Cool a motor driver chip on a small rover's circuit board, in still indoor air inside an open box. The chip turns 1.1 W into heat while driving, 0.2 W of it in its logic, and about 2.8 W for a second when both motors stall. Its flat top, 15.9 mm in x by 11 mm in y, is 3.5 mm above the board; take its centre as the datum. The board has holes for two 2 mm solder pins with heads 3.4 mm wide, at (-11.1, 11.5) and (11.1, -11.5). Plug headers stand at y = 21.5 and y = -24.1, a jumper at x = 20.2, and the board ends at x = -27. We need ten a year.

A bare 2 mm plate of this footprint would offer some 18 cm² to the open air, on top and at its edges, and at 8 W/m²K it would run over 70 K warm at 1.1 W. Fins bring the surface to about 60 cm² and the rise to 23 K at best, since still air moves slowly in narrow gaps. The path through the chip's own case comes on top of that and has to be tested.

Finned 6063 profile is sold by the length, so each sink is just a 40 mm piece sawn off. It is 38.2 mm wide, which stays 1 mm clear of the jumper. Eleven fins, 1.2 mm thick and 5 mm high, stand on a 2 mm base with 2.5 mm of air between them.

The fin pitch is 3.7 mm, so each pin falls exactly on a fin, three from the middle. A 4 mm spot face down to the base then removes a piece of that fin only, misses its neighbours by 1.1 mm and seats the pin's head. A 2.2 mm hole takes the pin.

CAD program (OpenSCAD, mm):

```openscad
// Heat sink.

$fn = 96;

SINK_L = 40;
SINK_BASE = 2;
FINS = 11;
FIN_PITCH = 3.7;
FIN_T = 1.2;
FIN_H = 5;
FIN_R = 0.5;
SINK_W = (FINS - 1) * FIN_PITCH + FIN_T;
SINK_PINS = [[-3 * FIN_PITCH, 11.5], [3 * FIN_PITCH, -11.5]];
SINK_HOLE = 2.2;
SINK_SPOT = 4;
eps = 0.01;

// Evenly spaced places about zero.
function row(count, pitch) = [for (k = [0 : count - 1]) (k - (count - 1) / 2) * pitch];

// A round boss or bore between two levels.
module rod(d, start, end, at = [[0, 0]]) {
    for (p = at)
        translate([p[0], p[1], start])
            cylinder(d = d, h = end - start);
}

// A rectangle with round corners, centred on x and standing on y = 0.
module rounded_slot(w, h, r) {
    hull()
        for (x = [-w / 2 + r, w / 2 - r], y = [r, h - r])
            translate([x, y])
                circle(r);
}

module section() {
    difference() {
        translate([-SINK_W / 2, 0])
            square([SINK_W, SINK_BASE + FIN_H]);
        for (x = row(FINS - 1, FIN_PITCH))
            translate([x, SINK_BASE])
                rounded_slot(FIN_PITCH - FIN_T, 2 * FIN_H, FIN_R);
    }
}

module sink() {
    difference() {
        rotate([90, 0, 0])
            linear_extrude(SINK_L, center = true)
                section();
        rod(SINK_SPOT, SINK_BASE, SINK_BASE + FIN_H + eps, SINK_PINS);
        rod(SINK_HOLE, -eps, SINK_BASE + eps, SINK_PINS);
    }
}

sink();
```
